- Closes a drone's battery case for good and locks the pack in its bay.
- Datum: centre of the nose edge; y rearward; z = 0 on the tray's rim.
- ABS tray: 34 x 90.5 mm, 2 mm corners, 1.0 mm walls. Its rim is notched in front, 10.3 wide, above a socket whose top is at z = -3.0, and behind, 15 wide and 3.6 deep.
- Bay roof: underside at z = 1.3, 1.0 thick, with a window 14.6 wide from y = 81.4 to 85.0. The bay ends at y = 86.9.
- Cell top at z = -2.9, rear end at y = 66.5. Two 2.3 mm leads run rearward over it, within 7.5 mm of the middle, and down to a charger board.
- That board is 26 wide, its front edge at y = 72.2 and its top at z = -9.2. Its front corners must not lift.
- A thumb frees the pack with about 4 N; it must not slide out in flight.
- 60,000 a year.

The window in the bay roof invites a latch that is part of the lid, so no spring or extra piece is needed. Moulded in ABS, the lid is flexible enough for this and welds to the tray, which shuts the cell in for good.

The lid is a 1.0 mm plate. The latch is a tongue 14 mm wide and 1.9 mm thick, freed by a slot on each side from y = 72. Its barb stands 1.4 mm above the lid and reaches 1.1 mm into the window. The tongue runs on to y = 97, about 10 mm past the bay, where ribs give the thumb grip and leverage.

It springs from a cross beam 7 mm wide and of the same thickness, because the thin plate alone would be a weak root. The beam twists a little and softens the latch; the 4 N is to be tested. A notch 16 mm wide in the beam lets the leads dive to the charger.

Two posts reach down to 0.12 mm above the board's front corners. A tab in front fills the notch over the socket, and side tabs locate the lid sideways for welding. Lengthwise these alone would let the lid slip 1.4 mm either way, and past 0.5 mm rearward the barb no longer drops into the window. So four more tabs, 1.1 mm thick and 1.4 mm deep, stand 0.08 mm inside the tray's end walls, from 9 to 14 mm on each side of the middle.

The model, in CadQuery:

```python
"""Battery lid, in the drone's frame: the brief's datum lies at y = -19.5, z = 52."""

import cadquery as cq

WALL, THIN = 1.1, 1.0
FINE_DRAFT = 0.6
PLAY = 0.12
PACK_X = 17.0
PACK_Y = (-19.5, 71.0)
PACK_Z = (39.6, 53.0)
PACK_LEAD_IN = (1.0, 0.6)
CELL_Y = 19.0
LATCH_W = 14.0
LATCH_T = 1.9
LATCH_ROOT = 52.5
LATCH_BARB = (62.4, 65.0, 1.4)
LATCH_TAB = 77.5
LATCH_BEAM, LATCH_RELIEF = 7.0, (16.0, 4.0)  # width of the beam across the lid that the tongue springs from; the notch in it that the leads dive through
CHARGER = (26.0, 17.0, 0.8)
CHARGER_Z = 42.0
CHARGER_POST = ((1.2, 2.0), (12.6, 54.4))  # size and place of the posts over its front corners
CONNECTOR = (10.0, 6.0, 6.0)
CONNECTOR_Z = 46.0
SIDES = (1, -1)

LID_Z = PACK_Z[1] - THIN


def level(z):
    """A workplane in x and y at height z."""
    return cq.Workplane("XY", origin=(0, 0, z))


top, (y0, y1, barb) = PACK_Z[1], LATCH_BARB
lid = (
    level(LID_Z)
    .center(0, (PACK_Y[0] + PACK_Y[1]) / 2)
    .rect(2 * PACK_X, PACK_Y[1] - PACK_Y[0])
    .extrude(THIN)
    .edges("|Z")
    .fillet(2.0)
)

# the tabs that locate it in the tray, along its sides and at its ends; the ultrasonic weld's energy director is left off
inset = THIN + WALL / 2 + 0.08
side_tabs = [
    (side * (PACK_X - inset), y)
    for side in SIDES
    for y in (PACK_Y[0] + 9, CELL_Y, LATCH_ROOT - LATCH_BEAM / 2, PACK_Y[1] - 9)
]
end_tabs = [(side * 11.5, y) for side in SIDES for y in (PACK_Y[0] + inset, PACK_Y[1] - inset)]
lid = lid.union(level(LID_Z - 1.4).pushPoints(side_tabs).rect(WALL, 12).extrude(1.4))
lid = lid.union(level(LID_Z - 1.4).pushPoints(end_tabs).rect(5, WALL).extrude(1.4))
lid = lid.cut(
    level(LID_Z - 1)
    .pushPoints([(side * (LATCH_W + THIN) / 2, LATCH_ROOT) for side in SIDES])
    .rect(THIN, PACK_Y[1] + 1 - LATCH_ROOT, centered=(True, False))
    .extrude(THIN + 2)
)

connector_top = CONNECTOR_Z + CONNECTOR[2] / 2
lid = lid.union(
    level(connector_top)
    .moveTo(0, PACK_Y[0] + THIN / 2)
    .rect(CONNECTOR[0] - 0.2, THIN)
    .extrude(LID_Z - connector_top)
)
lid = lid.cut(
    cq.Workplane("YZ")
    .polyline([
        (PACK_Y[0] - 1, top - PACK_LEAD_IN[1] - 1),
        (PACK_Y[0] + PACK_LEAD_IN[1] + 1, top + 1),
        (PACK_Y[0] - 1, top + 1),
    ])
    .close()
    .extrude(PACK_X + 1, both=True)
)

# the latch: a tongue on a cross beam, with a barb that catches 1.1 deep and a thumb pad; 4 N free it
lid = lid.union(
    level(top - LATCH_T)
    .moveTo(0, LATCH_ROOT - LATCH_BEAM / 2)
    .rect(2 * (PACK_X - THIN - 0.5), LATCH_BEAM)
    .extrude(LATCH_T)
)
lid = lid.cut(
    level(top - LATCH_T)
    .center(0, LATCH_ROOT - LATCH_BEAM)
    .rect(LATCH_RELIEF[0], 2 * LATCH_RELIEF[1])
    .extrude(LATCH_T - THIN)
    .edges("|Z")
    .fillet(1.0)
)
lid = lid.union(
    level(top - LATCH_T)
    .moveTo(0, (LATCH_ROOT + LATCH_TAB) / 2)
    .rect(LATCH_W, LATCH_TAB - LATCH_ROOT)
    .extrude(LATCH_T)
)
lid = lid.union(
    cq.Workplane("YZ")
    .polyline([(y0, top), (y1, top), (y1, top + barb), (y1 - 0.7, top + barb)])
    .close()
    .extrude(LATCH_W / 2 - 0.5, both=True)
)
lid = lid.union(
    level(top)
    .pushPoints([(0, LATCH_TAB - y) for y in (0.8, 2.8, 4.8)])
    .rect(LATCH_W - 1, THIN)
    .extrude(0.7)
)

# two posts keep the charger board's front corners down
size, (x, y) = CHARGER_POST
lid = lid.union(
    cq.Workplane("YX", origin=(0, 0, LID_Z))
    .pushPoints([(y, side * x) for side in SIDES])
    .rect(size[1], size[0])
    .extrude(LID_Z - (CHARGER_Z + CHARGER[2] + PLAY), taper=FINE_DRAFT)
)

result = lid
```
